Design the padding of the trainer's seat. Patients of up to 181 kg sit on it through long sessions, often leaning to a weak side, and need some help to stay in the middle.

It rests on a flat aluminium pan. Measured from the pan's front edge, the pan is about 430 mm wide for the first 265 mm, narrows to about 350 mm by 305 mm, and ends at 392 mm. The backrest's hinge covers stand on both sides from 346 mm back, 384 mm apart. Just inside them are the backrest's own steel sides, 373 mm apart, with screw heads that leave 365 mm. The pan has fifteen 36 mm vent holes. A 1.5 mm wipeable cover goes over the top and sides and is glued on.

The middle of the finished seat should be 100 to 125 mm above the pan. Each machine takes one, so 300 a year.

Spread over the pan, 1,780 N is only about 11 kPa, but a patient bears on much less than that. The pad is therefore deep: about 109 mm of foam in the middle.

To keep a leaning patient central, the top rises toward both sides in bolsters of up to 24 mm. The rise starts 95 mm from the centre line, so the middle stays flat for sitting. The bolsters are lower at the front and fade out toward the rear.

In plan the pad follows the pan and narrows to about 351 mm at the back, or 354 mm with its cover. That passes the hinge covers with 15 mm on each side, and the screw heads on the backrest's sides with at least 5 mm. The top edge is rounded all round, so the cover lies over it without a sharp fold.

A top that curves both ways would be slow to carve by hand 300 times, so the foam is moulded. Its underside is flat, for gluing to the pan, and the pan's vents let it breathe.

The model, in CadQuery:

```python
"""Cushion foam. x points to the rear, from 126 behind the pan's front edge; z = 0 is the pan's underside."""

import math
import cadquery as cq
from cadquery import Vector

PAN_T = 1.9
VINYL = 1.5
CUSHION = [(-128, 214, 60), (138, 218, 45), (178, 177, 45), (268, 177, 35)]  # half of its plan
CUSHION_H = 112
CUSHION_BOLSTER = 24


def rounded(points, radii):
    """Lines round through the points, joined by arcs."""
    points, ends, edges = [Vector(*p) for p in points], [], []
    for k, p in enumerate(points):
        a, b = (points[k - 1] - p).normalized(), (points[(k + 1) % len(points)] - p).normalized()
        half = a.getAngle(b) / 2
        reach, middle = radii[k] / math.tan(half), p + (a + b).normalized() * (radii[k] * (1 / math.sin(half) - 1))
        ends.append((p + a * reach, p + b * reach, middle))
    for k, (start, end, middle) in enumerate(ends):
        edges.append(cq.Edge.makeThreePointArc(start, middle, end))
        edges.append(cq.Edge.makeLine(end, ends[(k + 1) % len(ends)][0]))
    return edges


def outline(points):
    """A face with these corners."""
    area = sum(a[0] * b[1] - b[0] * a[1] for a, b in zip(points, [*points[1:], points[0]]))
    points = points if area > 0 else points[::-1]
    return cq.Face.makeFromWires(cq.Wire.assembleEdges(rounded([p[:2] for p in points], [p[2] for p in points])))


def both_halves(half):
    return [*half, *[(p[0], -p[1], *p[2:]) for p in half[::-1] if p[1]]]


def evenly(rings, count):
    """Rings at even steps, on curves through the given ones that never overshoot them."""
    steps = [sum((q - p).Length for p, q in zip(a, b)) / len(a) for a, b in zip(rings, rings[1:])]
    rates = [[(q - p) * (1 / h) for p, q in zip(a, b)] for a, b, h in zip(rings, rings[1:], steps)]

    def mean(u, v):
        return Vector(*[2 * p * q / (p + q) if p * q > 0 else 0 for p, q in zip(u.toTuple(), v.toTuple())])

    slopes = [rates[0], *(list(map(mean, a, b)) for a, b in zip(rates, rates[1:])), rates[-1]]
    out = []
    for i in range(count):
        s, k = i * sum(steps) / (count - 1), 0
        while k < len(steps) - 1 and s > steps[k]:
            s, k = s - steps[k], k + 1
        t, h = s / steps[k], steps[k]
        out.append([
            a * ((1 + 2 * t) * (1 - t) ** 2) + p * (t * (1 - t) ** 2 * h) + b * (t * t * (3 - 2 * t)) + q * (t * t * (t - 1) * h)
            for a, b, p, q in zip(rings[k], rings[k + 1], slopes[k], slopes[k + 1])
        ])
    return out


def lofted(rings, wall, count=32):
    """The room inside a smooth wall through closed rings of points that run anticlockwise; it is level at its top."""
    rings, wires = evenly(rings, count), []
    for k, ring in enumerate(rings):
        level = (ring[len(ring) // 3] - ring[0]).cross(ring[2 * len(ring) // 3] - ring[0]).normalized()
        points = []
        for i, p in enumerate(ring):
            up = (rings[min(k + 1, count - 1)][i] - rings[max(k - 1, 0)][i]).normalized()
            step = (ring[(i + 1) % len(ring)] - ring[i - 1]).cross(up).normalized() * -wall
            if k == 0:
                step = step - up * (step.dot(level) / up.dot(level))
            elif k == count - 1:
                step = (step - level * wall) * (1 / (1 - step.dot(level) / wall))
            points.append(p + step)
        spline = cq.Edge.makeSpline(points, periodic=True, parameters=list(range(len(points) + 1)))
        wires.append(cq.Wire.assembleEdges([spline]))
    return cq.Solid.makeLoft(wires)


def eased(t):
    t = min(max(t, 0), 1)
    return t * t * (3 - 2 * t)


def pad_ring(plan, height, inset, part, drop, shrink):
    """Points round a pad: so far inside its plan, at that part of its height less the drop."""
    face = outline(plan)
    box, wire = face.BoundingBox(), face.outerWire()
    centre = box.center
    rim = [wire.positionAt(k / 72) - centre for k in range(72)]
    rim = rim if rim[0].cross(rim[1]).z > 0 else rim[::-1]
    ring = [centre + Vector(p.x * (1 - 2 * inset / box.xlen), p.y * (1 - 2 * inset / box.ylen), 0) * shrink for p in rim]
    return [Vector(p.x, p.y, part * height(p.x, p.y) - drop) for p in ring]


def upholstered(plan, height, wall):
    """A pad on the plan with a rounded edge, whose top is height(x, y) and level in the middle."""
    rows = ((0, 0, 0, 1), (0.6, 0.25, 5, 1), (1.2, 0.5, 10, 1), (1.8, 0.75, 15, 1), (2.6, 1, 20, 1), (5, 1, 10, 1), (11, 1, 3, 1), (22, 1, 0, 1),
            (22, 1, 0, 0.9), (22, 1, 0, 0.8), (22, 1, 0, 0.7), (22, 1, 0, 0.6), (22, 1, 0, 0.5), (22, 1, 0, 0.42))
    return lofted([pad_ring(plan, height, *row) for row in rows], wall)


def cushion_top(x, y):
    return CUSHION_H + CUSHION_BOLSTER * eased((abs(y) - 95) / 95) * (1 - eased((x - 110) / 90)) * (0.55 + 0.45 * eased((x + 128) / 150))


body = upholstered(both_halves(CUSHION), cushion_top, VINYL)
above_pan = cq.Workplane("XY", origin=(0, 0, PAN_T)).box(3000, 3000, 500, centered=(True, True, False))

result = cq.Workplane(obj=body).intersect(above_pan)
```
